Inner half of a trolley's gear case, between motor and gears; 100 a year. Datum: the wheel axle, and the motor housing's end face as 0, outboard positive. Angles run from the rearward direction, anticlockwise as seen from outboard.

- Motor axis: 48.06 mm rearward. Housing bore 66; four M4 screws on radius 41 at ±52° and ±112°; a 5 mm dowel 38 mm from the motor axis at 90°, 6 mm deep.
- Rotor bearing 12 x 28 x 8, from -0.5 to 7.5, entered from the motor side and thrust outboard. The 7.5 mm pinion passes through.
- Axle bearing 15 x 32 x 9, from 5.5 to 14.5, with a 0.5 mm shim behind it and 0.1 mm of play.
- Gear cover: joint at 14.5 with a 0.5 mm gasket, radius 63; eight M4 screws on radius 56.5 from 22.5°, two 4 mm dowels at 90° and 225°.
- Frame parts fill the space forward of 8 mm behind the axle and, further back, the space from 53 mm above it, out to 2 mm.
- The gears run in grease.
- Tooth force 1.5 kN, thrust 0.74 kN.

The gears mesh well only if both bearing seats keep their 48.06 mm spacing, so one stiff plate carries both. It is milled from 6061-T6, 14.5 mm thick, and anodised with the seats masked. A casting would need the same machining and a mould as well.

The first 3.5 mm follows only the motor's outline. The round case begins beyond that, 1.5 mm clear of the frame.

On the motor side a spigot of 65.97 mm centres the plate in the housing. The rotor bearing's seat runs through it, 10 mm deep, to a lip with a 23 mm hole that takes the thrust and lets the pinion through. The axle's seat is 9.6 mm deep, which leaves room for shim and play.

The four tie threads are blind, so grease can't escape along them. The dowel beside the motor keeps the case from turning on the housing. A curved pocket, 8 mm deep, holds grease beside the gear.

The model, in build123d:

```python
"""Gear plate. About the axle; z = 0 seats on the housing."""

import math
from build123d import *

DOWN = (Align.CENTER, Align.CENTER, Align.MAX)
BAR = 20
MODULE = 0.8
HELIX = 26
PINION_TEETH, GEAR_TEETH = 6, 102
PITCH_R = MODULE / math.cos(math.radians(HELIX)) / 2  # pitch radius for each tooth
CENTRES = PITCH_R * (PINION_TEETH + GEAR_TEETH)
PINION_OVER = 0.5
HOB_RUNOUT = 8
GEAR_W = 16
BEARINGS = {"608": (8, 22, 7), "6001": (12, 28, 8), "6002": (15, 32, 9), "6004": (20, 42, 12), "634": (4, 16, 5)}  # all sealed on both sides
MOUNT_FACE = 40
MOUNT_H = 104
HOUSING_A, HOUSING_L, HOUSING_R, HOUSING_BORE = 236, 52, 44, 66
TIE_R, TIE_ANGLES, LUG_R = 41, (52, 112, -112, -52), 5
SPIGOT = 2.5
END_PLAY = 0.1
SHIMS, SHIM_T = {"608": 16, "6002": 22}, 0.5  # DIN 988, by their bores: behind these outer rings, picked from 0.2 to 0.8 thick to leave the end play
PIN_D, PIN_L, PIN_AT = 5, 12, (0, 38)  # the dowel that keeps the gear case from turning on the housing
CASE_A = HOUSING_A + HOUSING_L
CASE_R, CASE_STEP, CASE_T, CASE_SCREW_R, CASE_POCKET, CUTTER_R = 63, 3.5, 14.5, 56.5, 8, 5
CASE_SCREWS, DOWEL_ANGLES = [22.5 + 45 * k for k in range(8)], (90, 225)
JOINT_A, GASKET_T = CASE_A + CASE_T, 0.5
LID_A = JOINT_A + GASKET_T
LID_ROOM = 18
OUTER_A = LID_A + LID_ROOM
GEAR_A = OUTER_A - 1 - GEAR_W
PINION_A = GEAR_A - PINION_OVER
FRONT_A = PINION_A - HOB_RUNOUT - BEARINGS["6001"][2]
PRESS, SLIP = 0.02, 0.03
TAP_DRILL = {3: 2.5, 4: 3.3, 5: 4.2, 6: 5}


def polar(r, angle):
    return r * math.cos(math.radians(angle)), r * math.sin(math.radians(angle))


def turned(points):
    """A solid of revolution about z from (diameter, z) corners."""
    with BuildPart(mode=Mode.PRIVATE) as solid:
        with BuildSketch(Plane.XZ):
            Polygon(*[(d / 2, z) for d, z in points], align=None)
        revolve(axis=Axis.Z)
    return solid.part


def tapped(size, depth, drilled):
    """What a blind tapped hole takes away, from z = 0 down."""
    core = TAP_DRILL[size]
    return turned([(0, 0), (size, 0), (size, -depth), (core, -depth), (core, -drilled), (0, -drilled - 0.3 * core)])


def reamed(d, depth):
    """What a blind reamed hole takes away, from z = 0 down."""
    pilot = round(d - 0.2, 1)
    return turned([(0, 0), (d, 0), (d, -depth), (pilot, -depth), (pilot, -depth - 1), (0, -depth - 1 - 0.18 * pilot)])


def blended(face, radius):
    """A flat shape with its inside corners rounded for the cutter."""
    wire = face.outer_wire()
    hollow = [v for v in wire.vertices() if sum(face.is_inside(Vector(v) + Vector(*polar(0.2, a))) for a in range(5, 360, 20)) > 9]
    return face.fillet_2d(radius, hollow)


TIE_HOLES = [polar(TIE_R, a) for a in TIE_ANGLES]
TIE_THREAD = (8.5, 11)
PIN_DEPTH = PIN_L / 2 + 0.5
EASE = 0.4  # lead-in of seats and spigots


def seat(d, depth):
    """What a bored seat with its lead-in takes away, from z = 0 down."""
    return turned([(0, 0), (d + 2 * EASE, 0), (d, -EASE), (d, -depth), (0, -depth)])


def motor_flange():
    """Outline of the plates at both ends of the housing, about the motor's axis."""
    with BuildSketch(mode=Mode.PRIVATE) as flange:
        Circle(HOUSING_R - 2)
        with Locations(*TIE_HOLES):
            Circle(LUG_R)
        with Locations((0.5 - MOUNT_FACE, 0)):
            Rectangle(BAR, MOUNT_H, align=(Align.MAX, Align.CENTER), mode=Mode.SUBTRACT)
    return blended(flange.face(), CUTTER_R)


TAIL_SEAT, AXLE_SEAT = [BEARINGS[size][2] + SHIM_T + END_PLAY for size in SHIMS]
CASE_HOLES, DOWELS = [polar(CASE_SCREW_R, a) for a in CASE_SCREWS], [polar(CASE_SCREW_R, a) for a in DOWEL_ANGLES]
CASE_LIP = 23
DOWEL_D = 4


def case_outline():
    with BuildSketch(mode=Mode.PRIVATE) as outline:
        Circle(CASE_R)
        add(motor_flange().moved(Location((CENTRES, 0))))
    return blended(outline.face(), CUTTER_R)


def grease_pocket():
    with BuildSketch(mode=Mode.PRIVATE) as pocket:
        SlotArc(CenterArc((0, 0), 33.5, 85, 190), 27)
    return pocket.sketch


with BuildPart() as plate:
    extrude(motor_flange().moved(Location((CENTRES, 0))), amount=CASE_STEP, dir=(0, 0, 1))
    extrude(case_outline().moved(Location((0, 0, CASE_STEP))), amount=CASE_T - CASE_STEP, dir=(0, 0, 1))
    with Locations((CENTRES, 0)):
        Cylinder((HOUSING_BORE - SLIP) / 2, SPIGOT, align=DOWN)
    chamfer(plate.edges().group_by(Axis.Z)[0], EASE)
    with Locations(Location((CENTRES, 0, -SPIGOT), (180, 0, 0))):
        add(seat(BEARINGS["6001"][1], SPIGOT + FRONT_A + BEARINGS["6001"][2] - CASE_A), mode=Mode.SUBTRACT)
        Hole(CASE_LIP / 2)
    with Locations((0, 0, CASE_T)):
        add(seat(BEARINGS["6002"][1], AXLE_SEAT), mode=Mode.SUBTRACT)
    extrude(grease_pocket().moved(Location((0, 0, CASE_T))), amount=CASE_POCKET, dir=(0, 0, -1), mode=Mode.SUBTRACT)
    with Locations(*[Location((CENTRES + x, y, 0), (180, 0, 0)) for x, y in TIE_HOLES]):
        add(tapped(4, *TIE_THREAD), mode=Mode.SUBTRACT)
    with Locations(Location((CENTRES + PIN_AT[0], PIN_AT[1], 0), (180, 0, 0))):
        add(reamed(PIN_D - PRESS, PIN_DEPTH), mode=Mode.SUBTRACT)
    with Locations(*CASE_HOLES):
        Hole(4 / 2)
    with Locations(*DOWELS):
        Hole((DOWEL_D - PRESS) / 2)

result = plate.part
```
